The last gear of a robot's wheel drive sits on the wheel's axle and must turn at a third of its pinion's speed.

Positions in mm along the axle, from the gearbox's middle plane:
- Pinion: 17 teeth, module 0.6, 20 degrees, nylon, from 2 to 6.2. Its axis is 20.4 from the axle.
- On the pinion's shaft is a larger wheel, 22.2 across, from -2 to 2.
- Axle: steel, 4 across, knurled under the gear, with a 6 mm collar whose face is at -4.7. The gear is pushed on against it.
- Bearing faces at ±6.35. The housing's wall is 16.7 from the axle's centre.
- Torque: 0.1 N m in use, 0.3 N m in a jam, both ways. Greased.
- Quantity: 200,000 a year.

A third of the speed from 17 teeth means 51, and (17 + 51) x 0.6 / 2 gives the required 20.4 mm. Acetal runs well against the nylon pinion and is moulded to its final tooth form.

The teeth are 3.7 mm wide and start at 2.4 mm, which keeps them 0.4 mm clear of the larger wheel beside the pinion. In a jam they carry 0.3 / 0.0153 = 20 N, or about 22 MPa at the root. They are 0.08 mm thinner than half the pitch, for backlash.

Behind the rim the gear is hollowed to a 1.9 mm web, so that it cools evenly and stays round. A hub 7.6 mm across runs back to the collar, past the edge of the larger wheel. This makes the bore 10.9 mm long. Its last 6.5 mm are straight and 0.06 mm under the axle's size, to grip the knurl. The rest is slightly tapered, so the gear starts easily.

The part in CadQuery (millimetres):

```python
"""Final gear."""

from math import acos, cos, degrees, pi, radians, sin, tan
import cadquery as cq

PRESS = 0.06
GEAR_FACE = 6.2
MODULE = 0.6
FINAL_TEETH = 51
LEAD = pi * MODULE
AXLE_D = 4
AXLE_COLLAR = 1.5
GEAR_SEAT = 6.5


def polar(r, angle):
    return r * cos(radians(angle)), r * sin(radians(angle))


def lean(height, angle):
    return height * tan(radians(angle))


def spun(profile):
    """A profile of (r, z) corners revolved about z."""
    return cq.Workplane("XZ").polyline(profile).close().revolve(360, (0, 0), (0, 1))


def cored(d, mouth, end, seat=3):
    """A pin hole with a lead-in at the mouth, and draft as far as the straight seat at its end."""
    r = d / 2 + lean(end - mouth - seat, 0.6)
    return spun([(0, mouth), (r + 0.35, mouth), (r, mouth + 0.5), (d / 2, end - seat), (d / 2, end), (0, end)])


def gear(teeth, z0, z1, phase=0, backlash=0.08):
    """Involute teeth of 20 degrees, one of them centred on the phase angle."""
    pitch = MODULE * teeth / 2
    base, tip, root = pitch * cos(radians(20)), pitch + MODULE, pitch - 1.25 * MODULE
    involute = lambda r: tan(acos(min(base / r, 1))) - acos(min(base / r, 1))
    half = lambda r: degrees((LEAD / 2 - backlash) / (2 * pitch) + involute(pitch) - involute(r))
    profile = cq.Workplane("XY", origin=(0, 0, z0)).moveTo(*polar(root, phase - half(root)))
    for k in range(teeth):
        a = phase + k * 360 / teeth
        if k:
            profile = profile.lineTo(*polar(root, a - half(root)))
        profile = (
            profile.threePointArc(polar(pitch, a - half(pitch)), polar(tip, a - half(tip)))
            .lineTo(*polar(tip, a + half(tip)))
            .threePointArc(polar(pitch, a + half(pitch)), polar(root, a + half(root)))
        )
    return profile.close().extrude(z1 - z0)


collar = AXLE_COLLAR - GEAR_FACE

pocket = cq.Workplane("XY", origin=(0, 0, 2.4)).circle(25.4 / 2).extrude(4.2 - 2.4, taper=2)
hub = spun([
    (0, collar),
    (7.6 / 2 - lean(4.2 - collar, 0.6), collar),
    (7.6 / 2, 4.2),
    (7.6 / 2, GEAR_FACE),
    (0, GEAR_FACE),
])

result = (
    gear(FINAL_TEETH, 2.4, GEAR_FACE - 0.1)
    .cut(pocket)
    .union(hub)
    .cut(cored(AXLE_D - PRESS, collar, GEAR_FACE, GEAR_SEAT))
)
```
